Microplates sit in a sheet-metal nest with about 0.4 mm of play on each side. A spring at the rear right corner must take up that play by pushing the plate to the left and front guides. Origin at the nest's centre, heights from the sheet's top, mm.
- The plate is 127.76 x 85.48 with corner radii of about 3.2. Seated, its edges lie at x = 63.5 and y = 42.3. It weighs up to 300 g.
- Plates come straight down and must go in with no more than about 4 N.
- The sheet has M2 threads at (26.25, 52) and (36.25, 52).
- A guide stands between them and the corner: x = 47.5 to 57.5, rear face at y = 44.65, leaning backward above height 4.5. Another on the right side ends at y = 34.
- The next nest's sheet starts at y = 58.6, its guides at y = 54.7.
- Wiped with 70% ethanol; 150 a year.

One push across the corner moves the plate both left and forward, so a single leaf does the work of two. It is laser-cut from hard 301 stainless strip, 0.5 thick, which springs and resists ethanol without a coating. All bends have an inside radius of 2, four times the thickness, so that the hard strip doesn't crack.

A foot of 17.5 x 9 takes the two M2 screws. From it a strip 4 high runs behind the guide, 1.85 from its rear face, and stays below the height where the guide leans back. It is held 0.5 above the sheet, so it bends without rubbing.

At the guide's end the strip turns 45° across the corner and ends in a paddle 8 wide. A seated plate pushes the paddle out by about 0.5; in an empty nest it is slack. The paddle's upper part leans out by 30°, so a descending plate pushes it aside. The insertion force is to be tested.

Seated, the strip pushes with only about 1.1 N, which is 0.8 N toward each guide. A plate of 300 g drags on the sheet with about 0.9 N at a friction of 0.3. A full plate that lands against one guide can therefore stop short of the other, so the spring as drawn misses its task at 300 g.

PTFE film, 0.1 thick, must go on the sheet under the plate's edges and on the paddle's face. At a friction of 0.1 the drag on the sheet falls to 0.3 N. Rubbing at the paddle and along the first guide takes about another 0.3 N, so the 0.8 N toward the other guide still moves the plate. The seating is to be tested too, with the film and 300 g.

The part in CadQuery (millimetres):

```python
"""Corner spring. A low leaf whose paddle crosses the nest's corner and presses a plate against the far guides; in an empty nest it is slack.

Heights count from the underside of the nest's sheet, 1.5 below its top.
"""

import math
import cadquery as cq

PLACE_PITCH = 101
GUIDE_H = 12
FLARE_Z = 6
LOCATOR_T = 1.5
LEAF_X, LEAF_Y, LEAF_T, LEAF_WASHER_T, LEAF_BEND_X, PADDLE_W, PADDLE_LEAN = (22.5, 40), 46.5, 0.5, 0.3, 56.7, 8, 30
EAR_Y = PLACE_PITCH / 2 + 6
CLEARANCE = {2: 2.2}


def folded(plane, inside, thickness, width, radius):
    """Sheet bent along a line of corners, the metal on its right, centred on the plane."""
    start, corner, end = (cq.Vector(*p) for p in inside)
    d1, d2 = (corner - start).normalized(), (end - corner).normalized()
    right1, right2 = (cq.Vector(d.y, -d.x) * thickness for d in (d1, d2))
    setback = radius * math.tan(d1.getAngle(d2) / 2)
    a, b = corner - d1 * setback, corner + d2 * setback
    a_out, b_out = a + right1, b + right2
    start_out, end_out = start + right1, end + right2
    return (
        cq.Workplane(plane)
        .moveTo(start.x, start.y)
        .lineTo(a.x, a.y)
        .tangentArcPoint((b.x, b.y), relative=False)
        .lineTo(end.x, end.y)
        .lineTo(end_out.x, end_out.y)
        .lineTo(b_out.x, b_out.y)
        .tangentArcPoint((a_out.x, a_out.y), relative=False)
        .lineTo(start_out.x, start_out.y)
        .close()
        .extrude(width / 2, both=True)
    )


foot, back, arm, radius = LOCATOR_T + LEAF_T, LEAF_Y + LEAF_T, 12, 4 * LEAF_T
knee = FLARE_Z + 1
along, outward = cq.Vector(1, -1, 0).normalized(), cq.Vector(1, 1, 0).normalized()
bend = cq.Vector(LEAF_BEND_X, LEAF_Y, 0)
tip = bend + along * arm
middle = sum(LEAF_X) / 2

ear = folded(
    cq.Plane.named("YZ", origin=(middle, 0, 0)),
    [(back, FLARE_Z), (back, foot), (EAR_Y - 1, foot)],
    LEAF_T, LEAF_X[1] - LEAF_X[0], radius,
)
bridge = cq.Workplane("XY", origin=(LEAF_X[1], LEAF_Y, foot + radius)).box(
    1, LEAF_T, FLARE_Z - foot - radius, centered=False
)
spring_arm = folded(
    cq.Plane.named("XY", origin=(0, 0, (foot + FLARE_Z) / 2)),
    [(tip.x, tip.y), (LEAF_BEND_X, LEAF_Y), (LEAF_X[1] + 1, LEAF_Y)],
    LEAF_T, FLARE_Z - foot, radius,
)
paddle = folded(
    cq.Plane(origin=tip - along * (PADDLE_W / 2) + outward * LEAF_T, xDir=outward, normal=along),
    [((GUIDE_H - knee) * math.tan(math.radians(PADDLE_LEAN)), GUIDE_H), (0, knee), (0, foot)],
    LEAF_T, PADDLE_W, radius,
)
screw_holes = (
    cq.Workplane("XY", origin=(middle, 52, LOCATOR_T))
    .rarray(10, 1, 2, 1)
    .circle(CLEARANCE[2] / 2)
    .extrude(LEAF_T + LEAF_WASHER_T)
)

result = ear.union(bridge).union(spring_arm).union(paddle).cut(screw_holes)
```
